The rover's tether must pull on the frame and not on its plug. Design the anchor under the tail of the deck.

Datum: the shackle pin's axis, which lies across the vehicle, 25 mm below the deck's underside.

- Shackle: 6 mm pin, 13 mm between its jaws. It must swing freely up and down.
- Deck: 5 mm aluminium, with countersunk M5 × 16 screws from above on the centreline, 2, 27 and 52 mm ahead of the pin.
- Solid plate runs from 14 mm behind the pin to 75 mm ahead of it.

The worst pull is 640 N straight astern. The part lives in salt water, next to an aluminium deck and stainless fittings. Make 20 a year.

The pull acts 25 mm below the deck, so it tries to tip the anchor: 640 × 0.025 = 16 N m. A plate on edge, in line with the pull, spreads that over the outer screws. They are 50 mm apart and take about 16 / 0.05 = 320 N.

The plate is 12 mm 6061, which leaves 0.5 mm each side in the shackle's 13 mm jaws. That also leaves 3.5 mm of metal beside each M5 thread in its top edge. The threads are 12.5 mm deep for 11 mm of screw.

The outline is laser-cut and the holes are drilled. The pin's hole is 6.5 mm, with 10 mm from its centre to the rounded rear edge. Bearing pressure is 640 / (6 × 12) = 9 MPa. From 35 mm deep at the eye the plate tapers to 18 mm at the front, where only the last screw needs depth.

The part in FreeCAD (millimetres):

```python
"""Tether lug. Stands along the pull under the deck's tail, so that its screws take the moment 50 apart.

The origin is the vehicle's, 310 ahead of the shackle pin's axis and 292 below it; x points ahead and z up.
"""

import FreeCAD as App
import Part
from FreeCAD import Vector

COARSE = {2.5: 0.45, 3: 0.5, 4: 0.7, 5: 0.8, 6: 1, 8: 1.25}
DECK_Z = 317
SHACKLE_AT = (-310, 0, 292)
SHACKLE_D = 6
LUG_T, LUG_R, LUG_END, LUG_DEPTH, LUG_SCREWS = 12, 10, -248, 18, (-308, -283, -258)
Y = Vector(0, 1, 0)
Z = Vector(0, 0, 1)


def tapped(at, along, d, depth):
    """The cutters of a blind tapped hole. It has its full size to depth, and the drill goes on beyond."""
    pitch = COARSE[d]
    drill_d = d - pitch
    drill_depth = depth + 2 * pitch
    return [
        Part.makeCylinder(d / 2, depth, at, along),
        Part.makeCylinder(drill_d / 2, drill_depth, at, along),
        Part.makeCone(drill_d / 2, 0, 0.3 * drill_d, at + along * drill_depth, along),
    ]


def outline(*corners):
    """The lug's blank through (x, z) corners. A third number rounds that corner."""
    points = [Vector(c[0], -LUG_T / 2, c[1]) for c in corners]
    blank = Part.Face(Part.makePolygon(points + points[:1])).extrude(Y * LUG_T)
    for u, v, size in (c for c in corners if len(c) > 2):
        corner = [e for e in blank.Edges if e.CenterOfMass.distanceToPoint(Vector(u, 0, v)) < 0.001]
        blank = blank.makeFillet(size, corner)
    return blank


x, _, z = SHACKLE_AT
lug = outline((x - LUG_R, DECK_Z), (x - LUG_R, z - LUG_R, LUG_R), (x + LUG_R, z - LUG_R, 2 * LUG_R), (LUG_END, DECK_Z - LUG_DEPTH, 3), (LUG_END, DECK_Z))

cutters = [Part.makeCylinder((SHACKLE_D + 0.5) / 2, LUG_T, Vector(x, LUG_T / 2, z), -Y)]
for screw_x in LUG_SCREWS:
    cutters += tapped(Vector(screw_x, 0, DECK_Z), -Z, 5, 12.5)

result = lug.cut(cutters).removeSplitter()
Part.show(result)
```
